Pad for the levelling foot of a bench instrument. It keeps the metal foot from sliding on the bench and from marking it.

- Foot: a round, flat metal sole, 49 mm across inside its chamfer and 50 mm over all. The pad stays on it when the instrument is lifted.
- Load: the instrument weighs up to 60 kg on four feet. On an uneven bench two of them may carry it all, about 294 N each.
- The pad mustn't show beyond the sole, or catch when the instrument is pushed.
- Surroundings: a laboratory at room temperature, with spilt water and traces of oil from a vacuum pump nearby.
- 120 a year, four to each instrument.

Grip and a soft face are the main needs, so the pad is a plain disc, cut from NBR sheet and glued to the sole. A moulded pad would need a tool, which 120 a year wouldn't repay. NBR stands traces of pump oil, in which natural rubber would swell.

The disc is 47 mm across. That leaves 1 mm of the sole's flat showing all round, so a pad glued slightly off centre still doesn't stick out and peel when the instrument is pushed. It is 3.5 mm thick, which holds the metal rim clear of the bench.

With two feet carrying everything, the pressure is 294 / (π/4 x 47²) = 0.17 MPa, little for rubber. It has no hole or tread, so the whole face is there for the glue on one side and for grip on the other.

CAD program (FreeCAD, mm):

```python
"""Foot pad."""

import FreeCAD as App
import Part
from FreeCAD import Vector

FOOT_D = 50
FOOT_PAD = 3.5

outer = FOOT_D - 3
length = FOOT_PAD

result = Part.makeCylinder(outer / 2, length)
Part.show(result)
```
